A hand-held heddle in a children's loom spaces the warp, lifts every second thread, and beats each new row against the cloth. This piece is its working panel.

- Yarn is 1.4 mm thick, at 8 ends to the inch, passing in turn through a closed eye and a long slot. At least 28 places are needed.
- Its upper and lower edges are held in two wooden bars, 105 mm long. Their grooves are 3.2 mm wide and 7 mm deep, with a dip in the floor at mid-length, 11 mm long and 0.8 mm deep.
- The bars' faces stand 65 mm apart. Slot threads must be able to travel that whole height.
- Yarn rubs through every opening at each stroke and must not fray.
- 3,000 a year; one simple tool can be paid for.

Eyes and slots alternate every 3.175 mm, so the slats repeat at 6.35 mm. Sixteen slats, 4.2 mm wide, give 31 places with 2.15 mm slots. A 2 × 6 mm eye leaves walls of only 1.1 mm, which would split in wood, so the panel is moulded in ABS.

The slats are 2.9 mm thick to enter the grooves with room for glue. They swell to 4 mm round the eyes to give the thin walls more section. Height is 78.4 mm, which puts 6.7 mm into each bar. The 4 mm bands that join the slats are hidden there, and the slots run 2.7 mm past the bars' faces.

The mould parts in mid-slat, so each half can round the mouths on its side to R0.5, clear of the parting line. Draft is 0.5°. The gate is in the middle of one band, where the bar's dip gives its stub room.

The model, in FreeCAD:

```python
"""Reed. Lies on its flat back; the slats swell round their eyes. The mould parts in mid-slat, away from the rounded mouths."""

import math

import FreeCAD as App
import Part
from FreeCAD import Vector

SLATS, SLAT_PITCH, SLAT_W, SLAT_T = 16, 6.35, 4.2, 2.9
EYE_W, EYE_H, EYE_R = 2, 6, 0.5
SWELL_T, SWELL_FLAT, SWELL_L, SWELL_R = 4, 18, 26, 8
EDGE_R = 0.5  # on both mouths of every eye and slot, where the yarn runs
DRAFT, PARTING = 0.5, SLAT_T / 2
FREE_H = 65
GROOVE_DEPTH = 7
GLUE_ROOM = 0.3
BAND = 4  # joins the slats inside each bar
REED_W, REED_H = (SLATS - 1) * SLAT_PITCH + SLAT_W, FREE_H + 2 * (GROOVE_DEPTH - GLUE_ROOM)


def rounded(centres, radius, z):
    """Wire at height z around equal circles, whose centres run anticlockwise from the top right."""
    turn = 360 / len(centres)
    arcs = [
        Part.makeCircle(radius, Vector(x, y, z), Vector(0, 0, 1), i * turn, (i + 1) * turn)
        for i, (x, y) in enumerate(centres)
    ]
    edges = []
    for arc, following in zip(arcs, arcs[1:] + arcs[:1]):
        edges += [arc, Part.makeLine(arc.Vertexes[-1].Point, following.Vertexes[0].Point)]
    return Part.Wire(edges)


def outline(grow, z):
    x, y = REED_W / 2 + grow, REED_H / 2 + grow
    corners = [(x, y), (-x, y), (-x, -y), (x, -y), (x, y)]
    return Part.makePolygon([Vector(cx, cy, z) for cx, cy in corners])


def slot(grow, z):
    radius = (SLAT_PITCH - SLAT_W) / 2
    y = REED_H / 2 - BAND - radius
    return rounded([(0, y), (0, -y)], radius + grow, z)


def eye(grow, z):
    x, y = EYE_W / 2 - EYE_R, EYE_H / 2 - EYE_R
    return rounded([(x, y), (-x, y), (-x, -y), (x, -y)], EYE_R + grow, z)


def drafted(section, amount, spread):
    """Loft from the parting plane to the same outline, grown by spread, at amount above it."""
    return Part.makeLoft([section(0, PARTING), section(spread, PARTING + amount)], True, True)


def row(shape, count):
    """Copies of the shape along X, one slat pitch apart, centred."""
    return [shape.translated(Vector((i - (count - 1) / 2) * SLAT_PITCH, 0, 0)) for i in range(count)]


def mould_half(amount):
    """The reed on one side of the parting plane: the outside narrows, the openings widen."""
    spread = abs(amount) * math.tan(math.radians(DRAFT))
    openings = row(drafted(slot, amount, spread), SLATS - 1) + row(drafted(eye, amount, spread), SLATS)
    return drafted(outline, amount, -spread).cut(openings)


half = [(REED_H, 0), (REED_H, SLAT_T), (SWELL_L / 2, SLAT_T), (SWELL_FLAT / 2, SWELL_T)]
profile = half + [(-y, z) for y, z in reversed(half)]
side = Part.Face(Part.makePolygon([Vector(-REED_W, y, z) for y, z in profile + profile[:1]]))
side = side.extrude(Vector(2 * REED_W, 0, 0))
swell_edges = [
    edge
    for edge in side.Edges
    if abs(edge.CenterOfMass.x) < 0.001 and abs(edge.CenterOfMass.y) < SWELL_L
]
side = side.makeFillet(SWELL_R, swell_edges)

reed = mould_half(SWELL_T).fuse(mould_half(-SWELL_T)).common(side)
mouth_edges = [
    edge for edge in reed.Edges if all(abs(v.Z - PARTING) > EDGE_R for v in edge.Vertexes)
]
reed = reed.makeFillet(EDGE_R, mouth_edges)

result = reed
Part.show(result)
```
